One driven wheel sits inside each foot of a gliding toy robot and reaches the floor through the sole. Please design the wheel body that carries the tyre.

Measure from the wheel's middle plane. The 2 mm steel axle is knurled where the wheel goes. At +3.0 mm it steps up to a 3 mm journal. The gearbox begins at +3.2 mm; on the other side the opening in the sole ends at -7.0 mm.

The soft tyre is 6 mm wide, measures 22.9 mm across when fitted, and needs almost 2 mm of thickness. Its inside will be moulded to follow your wheel, 2.5% smaller, and nothing else holds it on.

Each wheel carries about 1.1 N of the robot's weight. If a child holds it, the drive gives up to 110 mN m. A foot may also be pushed sideways with 30 N. Volume: 400,000 a year.

The tyre's thickness leaves a body 19 mm in diameter and 6 mm wide. I mould it in acetal, which is tough enough to be pressed onto a knurl.

The grip on the axle is the critical place: 110 mN m at a 1 mm radius is 110 N round the shaft. The bore is therefore 1.96 mm and runs through the full 6 mm of width; the 0.3 mm chamfer at each end leaves 5.4 mm to grip. One end stops against the journal, 0.2 mm clear of the gearbox.

Solid, the wheel would be thick and slow to cool. I recess both sides by 2.2 mm, which leaves a 1.6 mm web in the middle, a 1.3 mm rim and a 5.2 mm hub. The web also takes the gate, away from the tyre's seat.

A ridge runs round the rim, 0.5 mm high and 2.4 mm wide at its foot. The stretched tyre closes over it and can't walk off sideways. Its sloping flanks let the tyre slip on at assembly.

The part in CadQuery (millimetres):

```python
"""Wheel."""

import cadquery as cq

WALL = 1.6
LEAD = 0.3  # the chamfer at each end of the bore
AXLE_D = 2
WHEEL_W = 6
HUB_D = 19
PRESS = 0.04
RIDGE_W, RIDGE_H = 2.4, 0.5  # round the wheel, to keep the tyre on


def wheel_rim():
    """The wheel's outside, with its ridge."""
    r, top = HUB_D / 2, HUB_D / 2 + RIDGE_H
    upper = [(top, RIDGE_W / 2 - RIDGE_H * 1.4), (r, RIDGE_W / 2), (r, WHEEL_W / 2), (0, WHEEL_W / 2)]
    lower = [(x, -z) for x, z in reversed(upper)]
    return cq.Workplane("XZ").polyline(lower + upper).close().revolve(360, (0, 0, 0), (0, 1, 0))


wheel = (
    wheel_rim()
    .faces(">Z").workplane(origin=(0, 0, 0))
    .hole(AXLE_D - PRESS)
    .edges(cq.selectors.RadiusNthSelector(0))
    .chamfer(LEAD)
)

pocket = (
    cq.Workplane("XY", origin=(0, 0, WALL / 2))
    .circle(HUB_D / 2 - 1.3)
    .circle(AXLE_D / 2 + 1.6)
    .extrude((WHEEL_W - WALL) / 2)
)
wheel = wheel.cut(pocket).cut(pocket.mirror("XY"))

result = wheel
```
